This oil-filled housing is the bending head of a robot's wrist; from the crossing of bend and tool axes, x runs forward along the tool axis, y along the bend axis and z across. It carries a tool reducer (164 mm spigot, face at x = 160, twelve M8 on 188 mm, six in steps of 25° about +z and six about −z), a floating 72 × 12 mm bearing on the bend axis from y = −60 with an 80 × 8 mm seal behind it, a bearing cartridge (50 mm spigot, x = 100, face at y = −78), two 104 mm spur gears at x = 0 and 100 between y = −90 and −106, and a 49 mm mitre pair at x = 100, y = 0. A driving plate joins at y = 122, x = 140, with M16 screws of class 12.9, tightened to 300 N m, at z = ±24 and ±69; the housing clears a radius of 56 mm round the bend axis up to y = 40 and 117 mm beyond, bears 3,000 N m about that axis, and is needed 1,500 times a year.

Ductile iron is chosen for the gears' sake. Over their 100 mm centre distance, aluminium would grow about 0.05 mm more than the steel parts for 50 K of warming, and its bearing seats would loosen. Sand casting on its side suits the number, with two cores: one for the spur gears, one for the mitre pair. The mould parts at z = 0. Faces square to that plane, up to 86 mm deep, would tear the sand as the pattern is drawn, so the unmachined ones at y = −57.5, 35 and 36 and at x = 121 and 122 have 1.5° of draft, which thins the metal away from the parting by up to 2.3 mm. The first starts 2.5 mm above the milled face round the bearing, and so still leaves 1 mm to mill at that face's edge, 57 mm from the parting.

The spur room is two overlapping circles, 112 mm at the mouth, which leaves at least 3 mm round the gears. It is open toward −y, so they go on last, and a cover with eight M6 screws closes it at y = −112.

The 72 mm bearing bore runs right through to the seal's seat, with no shoulder, so that the bearing floats. A front ring takes the reducer, and a block beside it reaches to y = 122 for the driving plate. Two 10 mm pins place the plate, and the screws' friction carries the torque: at 120 kN each, a friction of 0.15 and a mean lever of 46.5 mm, the four hold about 3,300 N m.

An oil window, 12 × 40 mm, links the spur room with the reducer. Two M10 holes, on opposite sides, fill and drain the housing.

CAD program (CadQuery, mm):

```python
"""Swing housing."""

import math
import cadquery as cq


def polar(radius, angle, centre=(0, 0)):
    return (centre[0] + radius * math.cos(math.radians(angle)), centre[1] + radius * math.sin(math.radians(angle)))


def corners_of(u, v, centre=(0, 0)):
    return [(centre[0] + a * u, centre[1] + b * v) for a, b in ((1, 1), (-1, 1), (-1, -1), (1, -1))]


def both_sides(half):
    """Points that are symmetric about their first axis."""
    return [*half, *[(u, -v) for u, v in reversed(half)]]


DRAFT = 1.5
LEAN = math.tan(math.radians(DRAFT))
LEAD = 0.5
PITCH = {6: 1, 8: 1.25, 10: 1.5, 16: 2}
CLEAR = {6: 6.6}
A6_CASE_SCREWS = [polar(94, side + 25 * k - 62.5) for side in (90, 270) for k in range(6)]
A5_FLANGE_TO = 60
A6_BODY = 164
HEAD_FACE = 62
SUPPORT = (50, 72, 12)
SWING_SEAL = (48, 80, 8)
CARTRIDGE_BORE = 50  # a small mitre gear passes it on its shaft
TRANSFER = (100, 0)
SWING_INNER = -60
SWING_FLOOR = -83
COVER_FACE = -112
SWING_SEAL_SEAT, CARTRIDGE_SEAT = SWING_INNER - SUPPORT[2] - 1, -78
CARTRIDGE_HOLES, CARTRIDGE_WAYS = (corners_of(*polar(31, angle), TRANSFER) for angle in (60, 25))  # for screws, and for the oil of the mitre gears
SWING_FRONT = 160
CHEEK_SEAT = HEAD_FACE + A5_FLANGE_TO
OVAL = [(-6, 0, 86), (108, -190, -122), (112, -18, 48), (112, 18, 48), (108, 190, -122)]
COVER_SCREWS = both_sides([(-70, 38), (0, 68), (74, 56), (146, 40)])
CHEEK_ROW, CHEEK_PAD = 140, 86
CHEEK_SCREWS = both_sides([(CHEEK_ROW, 24), (CHEEK_ROW, 69)])
CHEEK_PINS = both_sides([(CHEEK_ROW, 46)])


def point(axis, level, at=(0, 0)):
    k = "XYZ".index(axis)
    return (*at[:k], level, *at[k:2])


def spot(way, level, at=(0, 0)):
    """The workplane at a level, whose normal points that way."""
    x_dir = (0, 1, 0) if way[1] == "X" else (1, 0, 0)
    return cq.Workplane(cq.Plane(point(way[1], level, at), x_dir, point(way[1], int(way[0] + "1"))))


def around(level, circles):
    """A wire that runs anticlockwise round circles (u, v, radius) on their common tangents; a negative radius is a hollow."""
    onward = [*circles[1:], circles[0]]
    outs = []
    for (u0, v0, r0), (u1, v1, r1) in zip(circles, onward):
        outs.append(math.degrees(math.atan2(v1 - v0, u1 - u0) - math.acos((r0 - r1) / math.hypot(u1 - u0, v1 - v0))))
    u, v, r = circles[0]
    wire = cq.Workplane("XZ", origin=(0, level, 0)).moveTo(*polar(r, outs[0], (u, v)))
    for (u, v, r), out, after in zip(onward, outs, [*outs[1:], outs[0]]):
        turn = (after - out) % 360 if r > 0 else -((out - after) % 360)
        wire = wire.lineTo(*polar(r, out, (u, v))).threePointArc(polar(r, out + turn / 2, (u, v)), polar(r, after, (u, v)))
    return wire.close().val()


def mould(way, level):
    """The room behind a face that is drafted both ways from the mould's parting at z = 0."""
    side = int(way[0] + "1")
    near, far = level - side * 200 * LEAN, level - side * 400
    return (
        cq.Workplane("XZ" if way[1] == "X" else "YZ")
        .polyline([(level, 0), (near, 200), (far, 200), (far, -200), (near, -200)])
        .close()
        .extrude(400, both=True)
    )


def boss(way, start, length, d, edge, at=(0, 0)):
    """A drafted round boss, rounded at its end."""
    direction = cq.Vector(*point(way[1], int(way[0] + "1")))
    cone = cq.Solid.makeCone(d / 2, d / 2 - length * LEAN, length, cq.Vector(*point(way[1], start, at)), direction)
    return cq.Workplane(obj=cone).faces(cq.selectors.DirectionMinMaxSelector(direction, True)).edges().fillet(edge)


def facing(way, level, d, at=(0, 0), over=5):
    return spot(way, level, at).circle(d / 2).extrude(over)


def bore(way, level, d, depth, lead, at=(0, 0)):
    r = d / 2
    tool = (
        cq.Workplane("XZ")
        .polyline([(0, 0), (r + lead, 0), (r, -lead), (r, -depth), (0, -depth)])
        .close()
        .revolve(360, (0, 0, 0), (0, 1, 0))
    )
    return cq.Workplane(obj=tool.val().moved(spot(way, level, at).plane.location))


def drilled(way, level, points, d, depth):
    return spot(way, level).pushPoints(points).circle(d / 2).extrude(-depth)


def tapped(way, level, points, d, depth):
    pitch = PITCH[d]
    return drilled(way, level, points, d, depth).union(drilled(way, level, points, d - pitch, depth + 2 * pitch))


# High enough at the parting to leave 1 for the facing at its edge
start, end = COVER_FACE - 3, SWING_INNER + 3
oval_end = [(u, v, r - (end - start) * LEAN) for u, v, r in OVAL]
gear_case = (
    cq.Workplane(obj=cq.Solid.makeLoft([around(start, OVAL), around(end, oval_end)], True))
    .faces(">Y").edges().fillet(6)
    .intersect(mould("+Y", SWING_INNER + 2.5))
)

flange = (
    cq.Workplane("XY")
    .polyline([(121, 0), (121, 70), (146, 104), (SWING_FRONT + 3, 104), (SWING_FRONT + 3, 0)])
    .close()
    .revolve(360, (0, 0, 0), (1, 0, 0))
    .edges(cq.selectors.NearestToPointSelector((146, 0, 0))).fillet(4)
    .intersect(mould("-X", 121))
)

mitre_case = (
    cq.Workplane(origin=(TRANSFER[0] - 33, -70, -33))
    .box(68, 105, 66, centered=False)
    .edges("|Y and <X").fillet(32.5)
    .intersect(mould("+Y", 35))
)

cheeks = (
    cq.Workplane(origin=(122, 36, -CHEEK_PAD))
    .box(SWING_FRONT + 3 - 122, CHEEK_SEAT + 3 - 36, 2 * CHEEK_PAD, centered=False)
    .edges("|Y").fillet(14)
    .intersect(mould("-X", 122))
    .intersect(mould("-Y", 36))
)

part = gear_case.union(flange).union(mitre_case).union(cheeks)

# The rooms of the spur gears and of the mitre pair
spur = (
    boss("+Y", COVER_FACE - 10, SWING_FLOOR - COVER_FACE + 10, 112, 2)
    .union(boss("+Y", COVER_FACE - 10, SWING_FLOOR - COVER_FACE + 10, 112, 2, TRANSFER))
    .union(spot("+Y", -90).circle((SUPPORT[1] - 10) / 2).extrude(40))
    .union(spot("+Y", -90, TRANSFER).circle((CARTRIDGE_BORE - 8) / 2).extrude(60))
)
mitre = (
    cq.Workplane(origin=(TRANSFER[0] - 27, -34, -27))
    .box(77, 62, 54, centered=False)
    .edges("|Y and <X").fillet(26.5)
    .union(boss("-X", SWING_FRONT + 10, SWING_FRONT + 10 - 142, A6_BODY - 6, 3))
)
part = part.cut(spur).cut(mitre)

# The front, for the A6 reducer
part = (
    part.cut(facing("+X", SWING_FRONT, 300))
    .cut(bore("+X", SWING_FRONT, A6_BODY, 21, 1))
    .cut(tapped("+X", SWING_FRONT, A6_CASE_SCREWS, 8, 12))
)

# The cover's side
part = (
    part.cut(spot("-Y", COVER_FACE, (35, 0)).rect(290, 200).extrude(5))
    .cut(facing("-Y", CARTRIDGE_SEAT, 74, TRANSFER, 6))
    .cut(bore("-Y", CARTRIDGE_SEAT, CARTRIDGE_BORE, 46, LEAD, TRANSFER))
    .cut(facing("-Y", SWING_FLOOR + 1.5, 90, over=3))
    .cut(bore("-Y", SWING_FLOOR + 1.5, SWING_SEAL[1], SWING_SEAL_SEAT - SWING_FLOOR - 1.5, 1))
    .cut(drilled("-Y", COVER_FACE, [at for at in COVER_SCREWS if at[0] <= 0], 5, SWING_INNER - COVER_FACE + 3))
    .cut(tapped("-Y", COVER_FACE, COVER_SCREWS, 6, 12))
    .cut(tapped("-Y", CARTRIDGE_SEAT, CARTRIDGE_HOLES, 6, 10))
    .cut(drilled("-Y", CARTRIDGE_SEAT, CARTRIDGE_WAYS[::3], CLEAR[6], 45))
    # the oil's window to the A6 reducer, 2 clear of the cartridge's seat
    .cut(spot("-Y", CARTRIDGE_SEAT + 1, (145, 0)).slot2D(40, 12, 90).extrude(7))
)

# The cheeks' seats and the inner side
part = (
    part.cut(spot("+Y", CHEEK_SEAT, (CHEEK_ROW, 0)).rect(60, 2 * CHEEK_PAD + 24).extrude(5))
    .cut(tapped("+Y", CHEEK_SEAT, CHEEK_SCREWS, 16, 28))
)
for at in CHEEK_PINS:
    part = part.cut(bore("+Y", CHEEK_SEAT, 10, 14, LEAD, at))
part = (
    part.cut(facing("+Y", SWING_INNER, 114))
    .cut(bore("+Y", SWING_INNER, SUPPORT[1], 23, LEAD))  # right through: the support bearing floats
)

# The oil plugs, with a pitch of 1
for way, side in (("+Z", 1), ("-Z", -1)):
    plug = spot(way, side * 68, (108, -96))
    part = part.cut(plug.circle(5).extrude(-16, combine=False)).cut(plug.circle(4.5).extrude(-18, combine=False))

result = part
```
